When a stone pushes up the lower run of a mower's rubber track, something must catch the track before its guide horns strike the cross tie above. The tie is 25.4 mm wide along the track, and its underside lies 53 mm above the track's inner face at rest; the horns are 24 mm high, in two rows with a 26 mm gap on the track's middle line, and along that line the track has windows 34 mm long at 60 mm pitch. Up to half of a 505 kg machine, 2.5 kN, can rest on one of these in grit and mud while the track runs, in either direction; 800 are needed a year.

The catcher must fit between the rows of horns and slide on the rubber. A 9.53 mm plate on edge leaves 8 mm on each side in the 26 mm gap. It is laser-cut from S235 and welded under the tie.

Its sole hangs 29 mm below the tie, so a lifted track stops with its 24 mm horns 5 mm short of the tie. At rest the sole is 25 mm clear of the rubber and does not rub.

The track runs both ways, so both ends rise alike, at about 30 degrees, to a length of 120 mm. A 40 mm radius blends each ramp into the sole and leaves 29 mm flat. With these gentle ends the sole bridges a 34 mm window and dips into it by less than 0.1 mm. Over the tie's width, 2.5 kN presses the plate with only 10 MPa. Bending counts for more: the running rubber drags at the sole with 2 kN (friction 0.8) on a lever of 29 mm, and the load can sit at the flat's end, 14.5 mm off the tie's middle. Together that is 94 N m on a section of 9.53 x 25.4 mm, or 92 MPa, and 102 MPa with the push, against S235's yield of 235 MPa.

The model, in FreeCAD:

```python
"""Track ski. Welded under a tie, between the rows of horns: a track that a stone lifts slides on it, and its horns stay 5 below the tie. z = 0 is the ground, 35.5 below the track's inner face at rest; y runs along the track."""

import FreeCAD as App
import Part
from FreeCAD import Vector

THICK = 9.53
SHIM_T = 1.6
AXLE_Z = 115
TIE = (25.4, 50.8)  # the cross tie: its width along the track, and its height
SKI_L, SKI_SOLE, SKI_Z = 120, 50, 60


def corner_edges(shape, y, z):
    """The two edges across the ski at (y, z) and (-y, z)."""
    return [e for e in shape.Edges
            if abs(abs(e.CenterOfMass.y) - y) < 1e-4 and abs(e.CenterOfMass.z - z) < 1e-4]


top = AXLE_Z - SHIM_T / 2 - TIE[1] / 2
half = [(SKI_SOLE / 2, SKI_Z), (SKI_L / 2, top - 9), (SKI_L / 2, top)]
points = [Vector(-THICK / 2, y, z) for y, z in half + [(-y, z) for y, z in half[::-1]]]
ski = Part.Face(Part.makePolygon(points + points[:1])).extrude(Vector(THICK, 0, 0))
ski = ski.makeFillet(40, corner_edges(ski, SKI_SOLE / 2, SKI_Z))
ski = ski.makeFillet(4, corner_edges(ski, SKI_L / 2, top - 9))

result = ski
Part.show(result)
```
